A plug-in module giving off 15 W slides in under a cage roof; this part cools it through an opening in that roof.

Datum: z from the roof's top face, x from the centreline, y from the cage's mouth, in mm.

- Opening: x ±6.9, y 10.5 to 47.8, in a roof 0.25 thick that ends at y 70.5.
- Module's top: 0.45 to 0.55 below z 0, entering along +y. The part must touch it at either height, and rest on the roof when the port is empty.
- Two spring bars, 2.4 wide, cross at y 20 and 43.4. They press at z 2.6 with up to 25 N together. On the +x side their ends curl down outside x 7.85.
- Ducted air along y: 35 °C, 7 m/s through the part. Module case below 70 °C.
- Top at most z 15 when lifted; front no nearer than y 8.
- Mass 12 g at most.
- The profile supplier extrudes no wall under 0.8.
- 200,000 a year.

Because the module's height varies, the part floats. A boss 13.4 mm wide reaches 0.95 below the roof's top, so the module lifts it 0.4 to 0.5 mm. The boss has 0.2 mm play all round in the opening. Its 30° front ramp starts level with the roof's underside, so the module cannot butt against it. A base 16 wide rests on the rim.

Aluminium 6063 gives about 10 g; copper would be 34. Eight fins, 0.5 thick at 2 mm pitch, leave 124 mm² of channel. At 7 m/s that is 0.87 l/s, and the air warms by 15 K. Fins of 0.8 would leave 99 mm². Since the supplier cannot extrude 0.5, the fins are skived from an extruded pad, and the boss is milled. The part is anodised.

Two cross slots, 2.8 wide with their floors at z 2.6, take the bars and keep the sink from being dragged along. The +x ledge is notched at both, to clear the curled ends as the sink rises.

The part in FreeCAD (millimetres):

```python
"""Heat sink."""

from math import radians, tan
import FreeCAD as App
import Part
from FreeCAD import Vector

T = 0.25  # sheet and inner bend radius of cage, floor and rear cover
BORE_H = 8.8
MODULE_H = 8.6
WINDOW_W, WINDOW_Y = 13.8, 10.5  # opening for the sink's boss
FLAP_TIP = 17.9
STOP_Y = FLAP_TIP + 29.9
BARS = (20, 43.4)
SINK_H, SINK_Y, SINK_END, BASE_W, BASE_H = 13.5, 8.3, 69, 16, 0.75
FINS, FIN, FIN_PITCH, CROSS_W, CROSS_Z = 8, 0.5, 2, 2.8, 2.6
LIFT, BOSS_PLAY = 0.5, 0.2
BOSS_H = BORE_H + T - MODULE_H + LIFT
BOSS_W, BOSS_Y, BOSS_END = WINDOW_W - 2 * BOSS_PLAY, WINDOW_Y + BOSS_PLAY, STOP_Y - BOSS_PLAY
RAMP_ANGLE, RAMP_FRONT, RAMP_REAR = 30, 0.7, 0.3  # the front ramp starts level with the roof's underside
FIN_TOP = SINK_H - BOSS_H
LEDGE_X = ((FINS - 1) * FIN_PITCH + FIN) / 2  # the near ledge is notched this far for the clip's hooks

length = SINK_END - SINK_Y

base = Part.makeBox(BASE_W, length, BASE_H, Vector(-BASE_W / 2, SINK_Y, 0))
fins = [
    Part.makeBox(FIN, length, FIN_TOP, Vector(-LEDGE_X + i * FIN_PITCH, SINK_Y, 0))
    for i in range(FINS)
]

# the boss's ends and ramps
run = 1 / tan(radians(RAMP_ANGLE))
profile = [
    (BOSS_Y, 0),
    (BOSS_Y, RAMP_FRONT - BOSS_H),
    (BOSS_Y + RAMP_FRONT * run, -BOSS_H),
    (BOSS_END - RAMP_REAR * run, -BOSS_H),
    (BOSS_END, RAMP_REAR - BOSS_H),
    (BOSS_END, 0),
]
points = [Vector(-BOSS_W / 2, y, z) for y, z in profile]
boss = Part.Face(Part.makePolygon(points + points[:1])).extrude(Vector(BOSS_W, 0, 0))

# cross slots for the clip
slots = [
    Part.makeBox(BASE_W, CROSS_W, FIN_TOP, Vector(-BASE_W / 2, y - CROSS_W / 2, CROSS_Z))
    for y in BARS
]
notches = [
    Part.makeBox(BASE_W / 2 - LEDGE_X, CROSS_W, BASE_H, Vector(LEDGE_X, y - CROSS_W / 2, 0))
    for y in BARS
]

result = base.multiFuse(fins + [boss]).cut(slots + notches).removeSplitter()
Part.show(result)
```
